Upper half of a small telescopic spring strut for a toy car. All sizes run from the upper eye's centre, in mm.

- Upper peg: 3.6 thick, 3.6 long between shoulder and washer. The strut must rock on it as the axle twists by 10 degrees.
- Lower eye: 31.9 away at ride height.
- Rod from below: its end is 13.6 away at ride height; 3.9 thick there and 4.15 near its eye.
- Spring: 3.8 outside, 9.3 long at ride height, pushed by the rod's end.
- Cross pin in the rod: 1.5 x 6, parallel to the peg, 15.8 away at ride height. It must end the stroke 1.8 out and 5.9 in.
- When a child leans on the car, 23 N comes through the pin.
- 400,000 a year.

The pin has to stop the stroke, so the tube is a sleeve with a slot through both walls. The slot is 9.2 mm long: 1.8 + 5.9 of travel plus the pin's 1.5. At its inner end the pin reaches 0.9 mm into each wall, and 23 N presses on them with 23 / (2 x 1.5 x 0.9) = 8.5 MPa. ABS is enough, and moulding suits the number.

The tube is 6.4 mm outside and ends 20.6 mm from the eye's centre. Its bore narrows from 4.4 mm at the mouth, so the core pulls out and the rod keeps 0.2 to 0.4 mm of play. With the strut fully out, 5 mm of rod is still guided. The floor lies 4.3 mm from the eye, where the spring needs its seat.

The eye is 2.6 mm wide on a 3.6 mm peg. Its bore is 3.76 mm in the middle and flares by 13 degrees both ways, which gives the rocking without a ball joint. A small rib runs up each side.

The part in OpenSCAD (millimetres):

```openscad
// Strut tube.

$fn = 96;

WHEELBASE = 138;
TYRE_D = 60;
AXLE_X = WHEELBASE / 2;
AXLE_Z = TYRE_D / 2;
FINE_DRAFT = 0.6;
PLAY = 0.2;  // between two mouldings that run in each other
TIE_X = 9.6;
STRUT_TOP_X = 50;
STRUT_TOP_Z = 64;
FOOT_X = TIE_X;  // the lower eye, inward and up from the axle's middle
FOOT_Z = 3.5;
EYE_D = 7;
EYE_W = 2.6;
EYE_PEG_D = 3.6;
EYE_FLARE = 13;
STRUT_D = 6.4;
STRUT_L = 20.6;
STRUT_RIB = [1.2, 0.5];
STRUT_BORE = 4.3;
STRUT_FLOOR = 4.3;
STRUT_SLOT_W = 1.8;
ROD_PIN_D = 1.5;
ROD_PIN_AT = 16.1;
STRUT_OUT = 1.8;  // stroke from the ride height
STRUT_IN = 5.9;

STRUT_SPAN = norm([AXLE_X - FOOT_X - STRUT_TOP_X, STRUT_TOP_Z - AXLE_Z - FOOT_Z]);
eps = 0.01;

// A strut's eye about y, with the neck that joins it to the tube.
module eye() {
    rotate([90, 0, 0])
        linear_extrude(EYE_W, center = true) {
            circle(d = EYE_D);
            translate([-2.2, 1]) square([4.4, 2.6]);
        }
}

// The eye's bore flares both ways so that it can rock.
module eye_bore() {
    r = (EYE_PEG_D + PLAY - 0.04) / 2;
    h = EYE_W / 2 + eps;
    flared = r + h * tan(EYE_FLARE);
    rotate([90, 0, 0])
        rotate_extrude()
            polygon([[0, -h], [flared, -h], [r, 0], [flared, h], [0, h]]);
}

module tube_bore() {
    r = (STRUT_BORE + 0.1) / 2;
    depth = STRUT_L - STRUT_FLOOR;
    translate([0, 0, STRUT_FLOOR])
        cylinder(h = depth + eps,
                 r1 = r - depth * tan(FINE_DRAFT),
                 r2 = r + eps * tan(FINE_DRAFT));
}

module pin_slot() {
    pin = STRUT_SPAN - ROD_PIN_AT;
    reach = (STRUT_OUT + STRUT_IN + ROD_PIN_D - STRUT_SLOT_W) / 2;
    translate([0, 0, pin + (STRUT_OUT - STRUT_IN) / 2])
        rotate([90, 0, 0])
            linear_extrude(2 * STRUT_D, center = true)
                hull()
                    for (y = [-reach, reach])
                        translate([0, y]) circle(d = STRUT_SLOT_W);
}

// The upper eye is at the origin, and the tube points to +z: upside down from how it hangs on the car.
module strut_tube() {
    difference() {
        union() {
            rotate_extrude()
                polygon([[0, 3.3], [STRUT_D / 2 - 0.7, 3.3], [STRUT_D / 2, 4.2],
                         [STRUT_D / 2, STRUT_L], [0, STRUT_L]]);
            // a rib along each side
            translate([-STRUT_D / 2 - STRUT_RIB[1], -STRUT_RIB[0] / 2, 5])
                cube([STRUT_D + 2 * STRUT_RIB[1], STRUT_RIB[0], STRUT_L - 6.5]);
            eye();
        }
        eye_bore();
        tube_bore();
        pin_slot();
    }
}

strut_tube();
```
